Two folding blades have to be joined to a drone's motor, and this is the piece between them. Origin: the rotor's axis, at the motor's flat top.

The shaft's head stands up there, 14 mm across and 3 mm high, and must centre the propeller. Two M4 screws come down into the motor at 11.5 mm either side of the axis. The blades pivot 28 mm either side, on the same line. Each has a round eye, 24 mm wide, that with its washers fills 8.8 mm of height. It turns on a steel sleeve, 8 mm across and 9.6 mm long, clamped by an M5 screw from above. An 8 x 1.5 mm O-ring round the sleeve's foot gives friction, inside a lower washer of 12 mm bore and 0.5 mm thickness. A flat plate covers the top.

Blades swing about 90° each way and need a stop there. At full speed each pulls outward with 1.5 kN. Lift is 100 N, torque 3 N m. We need 900 a year, balanced.

The pull of the blades runs straight through this part, so I mill it from 7075-T6 flat bar: a 5 mm thick bar, 80 mm long and 24 mm wide, with round ends that match the blades' eyes.

Its middle rises to 14 mm as a block, 31.2 mm long. The cover plate lies on it, level with the sleeves' tops. The eyes clear the block by 0.4 mm, and its corners stop the blades at 92°.

A 14.03 mm recess underneath, 3.5 mm deep, centres the hub on the shaft's head without touching its top.

Round each M5 thread is a pocket, 12 mm across and 0.6 mm deep. It seats the sleeve, and with the 0.5 mm washer it squeezes the O-ring by 13 to 27 %, as the eye has 0.2 mm of play in height.

The thinnest section, at the M5 thread, has about 91 mm². Even if the cover plate carried nothing, 1.5 kN would give 17 MPa of tension there, and beside the block 1.5 kN x 6.9 mm / 100 mm³ = 104 MPa of bending, well below yield. The shape is symmetrical, which helps balance.

The part in FreeCAD (millimetres):

```python
"""Propeller hub."""

import FreeCAD as App
import Part
from FreeCAD import Vector

CLEAR = {3: 3.4, 4: 4.5, 5: 5.5}  # clearance holes
SHAFT_HEAD_D = 14
SHAFT_HEAD_H = 3
BAR_W = 24
BAR_T = 5
BLADE_R = 28
BAR_SCREW_X = 11.5
BAR_PLAY = 0.03
ROOT_GAP = 0.4
PIVOT_H = 9
GLAND_D = 12
GLAND_DEPTH = 0.6
BAR_H = BAR_T + PIVOT_H


def bar_outline():
    x, r = BLADE_R, BAR_W / 2
    edges = [
        Part.LineSegment(Vector(-x, -r, 0), Vector(x, -r, 0)).toShape(),
        Part.Arc(Vector(x, -r, 0), Vector(x + r, 0, 0), Vector(x, r, 0)).toShape(),
        Part.LineSegment(Vector(x, r, 0), Vector(-x, r, 0)).toShape(),
        Part.Arc(Vector(-x, r, 0), Vector(-x - r, 0, 0), Vector(-x, -r, 0)).toShape(),
    ]
    return Part.Face(Part.Wire(edges))


hub = bar_outline().extrude(Vector(0, 0, BAR_T))
block_l = 2 * (BLADE_R - ROOT_GAP) - BAR_W
block = Part.makeBox(block_l, BAR_W, BAR_H, Vector(-block_l / 2, -BAR_W / 2, 0))  # its corners stop the folded blades
hub = hub.fuse(block).removeSplitter()
hub = hub.cut(Part.makeCylinder((SHAFT_HEAD_D + BAR_PLAY) / 2, SHAFT_HEAD_H + 0.5))
for x in (-BLADE_R, BLADE_R):  # for the sleeve's foot and the O-ring
    hub = hub.cut(Part.makeCylinder(GLAND_D / 2, GLAND_DEPTH, Vector(x, 0, BAR_T - GLAND_DEPTH)))
for d, x in ((CLEAR[4], BAR_SCREW_X), (5, BLADE_R)):
    for px in (-x, x):
        hub = hub.cut(Part.makeCylinder(d / 2, BAR_H + 2, Vector(px, 0, -1)))

result = hub
Part.show(result)
```
